The battery tray in our robot's pelvis needs support along its rear half.

Datum: the middle of the pelvis floor's top face, with y toward the back. The tray's underside is 3.05 mm above the floor's top and spans y = 12 to 44 mm. Two bearing housings already carry its front part, but they end at y = 27 mm. The 370 g pack is centred on y = 28 mm and is 145 mm long.

Behind the housings the floor's top face is open except for four ribs, each 5 mm wide and running front to back, at x = ±49 and ±67 mm. The robot walks and falls, so nothing here may rattle. Two a year.

The pack's centre lies 1 mm behind the last point that the housings support, so without something here the tray would tip backward. The support only has to fill a low gap and carry part of 370 g, which a strip of foam does quietly.

I cut it 145 mm long, the length of the pack, so it crosses all four ribs and is glued to each. It is 14 mm wide. Set at y = 28 to 42 mm, it clears the housings by 1 mm and stays under the tray.

The thickness is 3 mm in a gap of 3.05 mm, so at its nominal size the foam doesn't lift the tray off the housings, and the glue film takes up the rest. Foam sheet varies by a few tenths of a millimetre, though, so the strip is cut from a piece that measures 3.0 to 3.3 mm. A thinner one could leave the tray loose; a thicker one within that range is squeezed, or lifts the tray's rear by some 0.3 mm at most, which does no harm. Between the inner ribs the strip spans 92 mm unsupported; there it simply hangs from the tray. It is laser-cut from sheet.

CAD program (CadQuery, mm):

```python
"""Battery bed. The origin is the middle of its underside, which lies on the pelvis floor's top face at x = 0, y = 35 mm."""

import cadquery as cq

BAR_W = 14
BATTERY_L = 145
BED_T = 3
x = BATTERY_L
y = BAR_W
t = BED_T
r = 2

block = (
    cq.Workplane("XY")
    .box(x, y, t, centered=(True, True, False))
    .edges("|Z")
    .fillet(r)
)

result = block
```
